- A one-way flap in a compressor's air intake. It opens as the piston draws, and traps air in a chamber while the compressor idles.
- Datum: the axis of its M6 clamping bolt; x toward the free end; mm.
- Seat: flat steel with a round-ended slot, 40 × 9 overall, centred at x = 36.
- Stop on the other side: it leaves the reed at x = 9 and is 4 away at x = 60.
- As far as x = 14, seat, reed and stop lie in a pocket 16.5 wide, with a round end centred at x = 0.
- Shut: about 4 bar on the reed over the slot. Open: as little suction loss as possible.
- Up to 50 openings a second; filtered air with some oil.
- 40,000 a year.

Two needs pull against each other: the flap must be limp when it opens and strong over its slot when shut. Hard 301 stainless strip, 0.3 thick, meets both. Shut, 4 bar across the 9 mm slot bends it with about 270 MPa. Open, some 1.8 N on the slot's area brings the tip to its stop, which is only 0.05 bar. At 0.5 thick it would take 4.6 times as much, and the cylinder would fill worse.

The outline is a plain strip, 16 wide, with round ends, reaching x = 60. It overlaps the slot by 3.5 along the sides and 4 at the tip. The pocket holds its root straight, so one 6.6 bolt hole is enough.

It is blanked from strip, and its edges are brushed, since a burr would hold it off the seat and start a crack.

CAD program (OpenSCAD, mm):

```openscad
// Check reed.

$fn = 96;

M6_CLEAR = 6.6;
STRIP_W = 16;
STRIP_END = 8;
CHECK_L = 60;
CHECK_T = 0.3;

// A round-ended strip that runs from its bolt toward +x.
module strip(length, thickness, holes = []) {
    run = length - STRIP_END;
    linear_extrude(thickness)
        difference() {
            hull()
                for (x = [0, run])
                    translate([x, 0]) circle(d = STRIP_W);
            for (x = concat([0], holes))
                translate([x, 0]) circle(d = M6_CLEAR);
        }
}

strip(CHECK_L, CHECK_T);
```
